- Takes the drive of two motors onto one intermediate shaft in a robot's wheel gearbox.
- Two 14-tooth pinions drive it, both 40 mm from its axis: module 1.25, 20 degrees, profile shift +0.3.
- Shaft: 9.525 mm hex.
- Along the shaft, from the end face of a neighbouring gear's 14 mm boss (z = 0): the pinions' teeth run from 0.3 to 11.8, and a bearing starts at 12.6. Only its inner ring, 14.5 mm across, may be touched.
- A shaft runs parallel, 40 mm away: 12 mm round from z = 1.6 on, and below that a 12.7 mm hex, 14.7 mm across its corners.
- Each pinion brings up to 2.4 N m as its motor starts, 0.5 N m steadily. The gear turns at about 1,140 rpm.
- Greased, under a cover that is not sealed.
- Two a year.

Module and centre distance settle the tooth count: 2 x 40 / 1.25 - 14 = 50. The pinions carry a shift of +0.3, so this gear gets -0.3 and the centres stay at 40 mm. Its tip diameter is 64.25 mm, which passes the round part of the parallel shaft with 1.9 mm to spare. The teeth start at z = 1.5, so their first 0.1 mm runs beside the hex, whose corners they clear by 0.5 mm.

At motor start each mesh pushes 2.4 / 0.00875 = 274 N. On teeth 9.5 mm wide that is only about 60 MPa of bending. The face lies wholly within the pinions' 11.5 mm, so small end play costs no contact.

A 14 mm boss, 1.5 mm high on each side, touches only the bearing's inner ring and fills the 12.6 mm space to 0.1 mm.

I have the blank turned, the hex broached to 9.65 mm, the teeth hobbed and the gear case-hardened. The hex corners have 0.5 mm radii and the boss roots 0.6 mm, against quench cracks.

The part in FreeCAD (millimetres):

```python
"""Cluster gear."""

import math
import FreeCAD as App
import Part
from FreeCAD import Vector

EDGE = 0.5
SMALL_HEX_BORE = 9.65
BORE_CORNER, BOSS_FILLET = 0.5, 0.4  # against quench cracks in the gears; the fillet is a share of the boss's height
DRIVE_MODULE = 1.25
PRESSURE_ANGLE = 20
BACKLASH, SHIFT = 0.12, 0.3
CLUSTER_BIG_TEETH = 50
CLUSTER_BIG = dict(width=9.5, boss_d=14, boss=1.5)


def hexagon(flats, z0, z1, corner):
    """A hexagonal prism with a rounded corner on +x."""
    r = flats / 2 / math.cos(math.pi / 6)
    points = [Vector(r * math.cos(k * math.pi / 3), r * math.sin(k * math.pi / 3), z0) for k in range(6)]
    prism = Part.Face(Part.makePolygon(points + points[:1])).extrude(Vector(0, 0, z1 - z0))
    return prism.makeFillet(corner, [e for e in prism.Edges if e.BoundBox.ZLength > (z1 - z0) / 2])


def toothed(module, teeth, shift=0):
    """An involute spur gear's section, with a tooth on +x."""
    pitch, pressure = module * teeth / 2, math.radians(PRESSURE_ANGLE)
    base, tip, root = pitch * math.cos(pressure), pitch + module * (1 + shift), pitch - module * (1.25 - shift)
    thick = module * (math.pi / 2 + 2 * shift * math.tan(pressure)) - BACKLASH

    def polar(r, a):
        return Vector(r * math.cos(a), r * math.sin(a), 0)

    def point(r, tooth, side):
        roll = math.acos(min(base / r, 1))
        a = 2 * math.pi * tooth / teeth + side * (thick / 2 / pitch + math.tan(pressure) - pressure - math.tan(roll) + roll)
        return polar(r, a)

    def spline(points):
        curve = Part.BSplineCurve()
        curve.interpolate(points)
        return curve.toShape()

    foot = max(base, root)
    radii = [foot + (tip - foot) * f for f in (0, 0.1, 0.3, 0.6, 1)]
    edges = []
    for k in range(teeth):
        rise = [point(r, k, -1) for r in radii]
        fall = [point(r, k, 1) for r in reversed(radii)]
        if root < base:
            edges.append(Part.LineSegment(point(root, k, -1), rise[0]).toShape())
        edges.append(spline(rise))
        edges.append(Part.Arc(rise[-1], polar(tip, 2 * math.pi * k / teeth), fall[0]).toShape())
        edges.append(spline(fall))
        if root < base:
            edges.append(Part.LineSegment(fall[-1], point(root, k, 1)).toShape())
        middle = polar(root, 2 * math.pi * (k + 0.5) / teeth)
        edges.append(Part.Arc(point(root, k, 1), middle, point(root, k + 1, -1)).toShape())
    return Part.Face(Part.Wire(edges))


def hex_gear(module, teeth, shift, bore, width, boss_d, boss):
    top = width + 2 * boss
    core = Part.makeCylinder(boss_d / 2, top)
    core = core.makeChamfer(0.2, [e for e in core.Edges if isinstance(e.Curve, Part.Circle)])

    section = toothed(module, teeth, shift)
    section.translate(Vector(0, 0, boss))
    gear = section.extrude(Vector(0, 0, width)).fuse(core).removeSplitter()

    bosses = [e for e in gear.Edges if isinstance(e.Curve, Part.Circle) and abs(e.Curve.Radius - boss_d / 2) < 1e-6]
    bosses.sort(key=lambda e: e.CenterOfMass.z)
    gear = gear.makeFillet(BOSS_FILLET * boss, bosses[1:-1])

    # hexagonal bore with a lead-in at each end
    r = (bore - 0.1) / 2
    gear = gear.cut(hexagon(bore, -1, top + 1, BORE_CORNER))
    gear = gear.cut(Part.makeCone(r + EDGE, r, EDGE))
    return gear.cut(Part.makeCone(r, r + EDGE, EDGE, Vector(0, 0, top - EDGE)))


result = hex_gear(DRIVE_MODULE, CLUSTER_BIG_TEETH, -SHIFT, SMALL_HEX_BORE, **CLUSTER_BIG)
Part.show(result)
```
